- Job: pull a rivet chuck rearward with 12 kN over 11.6 mm, and let mandrel stubs up to 3.9 mm thick out behind.
- Datum: the rear face of the chuck case, which seats on the rod. Distances run rearward.
- Case: M15 x 1 thread, 18 mm deep, ahead of the datum.
- Inside the front end: a sliding piece of 8.8 mm diameter and a spring of 8.4 mm, whose seat is at 16.2 mm.
- Guide: a 17.5 mm bore, 30 mm long, in an aluminium body.
- Crosshead: its front face seats at 90.7 mm. It has a 12.5 mm clearance bore for 12 mm, then 12 mm of M12 x 1.
- Two 9.5 mm rollers cross the crosshead 8.5 mm behind its face and come within 5.75 mm of the axis.
- Both threads are tightened with spanners.
- 30,000 a year.

Repeated pulls of 12 kN through a hollow part call for tempered 42CrMo4. The rod is turned from bar, drilled from both ends and ground outside to 17.4 mm, 0.1 mm under its guide.

The rollers settle the rear end. A plain 12 mm shank would run into them, as they come within 5.75 mm of the axis. So the rod is waisted to 10.6 mm for 11.5 mm behind the shoulder, 0.45 mm clear of each roller, and the thread follows. The waist is also the weakest section: with the 6 mm passage it has 60 mm², or 200 MPa. Its corners have 1 mm radii.

The front is bored to 9 mm for the slider and spring, down to the seat at 16.2 mm. Two flats, 15 mm apart and 10 mm long, lie just behind the front shoulder, where a spanner can hold the rod while either thread is tightened. They leave 3 mm of wall.

CAD program (CadQuery, mm):

```python
"""Pull rod. A sleeve: spent mandrels that don't drop out at the nose leave behind the crosshead."""

from math import asin, cos, degrees, radians, sin, tan
import cadquery as cq

SHOULDER_D, PLAY = 7, 0.1  # the shoulder of the tool's pivot bolts, not of this rod; the play of moving fits
LINK_L = 165
LINK_W = 15
HANDLE_ARM = 14.5  # from the rear links' rivet to their handle bolts
OPEN = degrees(asin((LINK_W + SHOULDER_D) / 2 / HANDLE_ARM)) / 2  # each handle bolt against the edge of the other rear link
LONG_ARM = 66
SHORT_ARM = 14.5
ARM_ANGLE = 100
CROSS_FRONT = 8.5
EAR_Y = 25
BORE_D = 17.5
TUBE_FRONT = -141
TUBE_BORE = 19
TUBE_WALL = 8
DRILL_POINT = 140
JAW_L = 11
JAW_PROUD = 2.5
JAW_HEEL_R = 4.5
CASE_L = 35
CASE_FACE_D = 10
CASE_THREAD = 15
PUSHER_L = 18
PUSHER_BORE = 4.5
PUSHER_SLOPE = 30
LEAD_IN = 0.4
SPRING_L = 26
ROD_D = BORE_D - PLAY
ROD_BORE, ROD_PASSAGE, ROD_NOSE_L, ROD_THREAD, ROD_THREAD_L = 9, 6, 16.5, 12, 24
RELIEF, RELIEF_R, RELIEF_L, WAIST_L = 0.7, 1, 2.5, 11.5  # the rear relief is a waist that the rollers pass
ROD_AF, ROD_FLAT_AT, ROD_FLAT_L, ROD_EDGE = 15, 3, 10, 0.2


def ray(length, angle):
    return cq.Vector(length * cos(radians(angle)), length * sin(radians(angle)))


def lever_angle(links):
    return degrees(asin((ray(LINK_L / 2, links).y - EAR_Y) / LONG_ARM))


def inner_bolt(links):
    return cq.Vector(0, EAR_Y) + ray(SHORT_ARM, lever_angle(links) - ARM_ANGLE)


def tube_floor(d):
    return TUBE_WALL - (TUBE_BORE - d) / 2 * FLOOR_SLOPE


SLOPE = tan(radians(PUSHER_SLOPE))
FLOOR_SLOPE = 1 / tan(radians(DRILL_POINT / 2))
CASE_HOME = tube_floor(CASE_FACE_D)  # from the tube's tip, with the lattice open
ROD_L = inner_bolt(OPEN).x - CROSS_FRONT - (TUBE_FRONT + CASE_HOME + CASE_L)  # between the shoulders
PUSHER_AT = JAW_L - JAW_PROUD - (JAW_HEEL_R - PUSHER_BORE / 2) * SLOPE  # from the case's front
ROD_SEAT = PUSHER_AT + PUSHER_L + SPRING_L - CASE_L  # floor of the spring's bore

r, front, rear, end = ROD_D / 2, CASE_THREAD / 2, ROD_THREAD / 2, ROD_L + ROD_THREAD_L
front_relief = [(front - RELIEF, RELIEF - RELIEF_L), (front - RELIEF, 0)]
waist = [(rear - RELIEF, ROD_L), (rear - RELIEF, ROD_L + WAIST_L - RELIEF)]
outline = [
    (0, -ROD_NOSE_L), (front - RELIEF, -ROD_NOSE_L), (front, RELIEF - ROD_NOSE_L), (front, -RELIEF_L),
    *front_relief, (r - ROD_EDGE, 0), (r, ROD_EDGE),
    (r, ROD_L - ROD_EDGE), (r - ROD_EDGE, ROD_L), *waist,
    (rear, ROD_L + WAIST_L), (rear, end - RELIEF), (rear - RELIEF, end), (0, end),
]


def in_relief(edge):
    """The circles at the floors of the front relief and the waist."""
    return edge.radius() < front - RELIEF / 2 and -RELIEF_L < edge.Center().z < ROD_L + WAIST_L - RELIEF / 2


flats = (
    cq.Workplane("XY", origin=(0, 0, ROD_FLAT_AT))
    .rarray(ROD_AF + ROD_D, 1, 2, 1)
    .rect(ROD_D, ROD_D)
    .extrude(ROD_FLAT_L)
)

rod = (
    cq.Workplane("XZ")
    .polyline(outline)
    .close()
    .revolve(360, (0, 0, 0), (0, 1, 0))
    .edges("%CIRCLE")
    .filter(in_relief)
    .fillet(RELIEF_R)
    .faces("<Z")
    .workplane()
    .hole(ROD_PASSAGE)
    .faces("<Z")
    .workplane()
    .cskHole(ROD_BORE, ROD_BORE + 2 * LEAD_IN, 90, ROD_NOSE_L + ROD_SEAT)
    .cut(flats)
)

result = rod
```
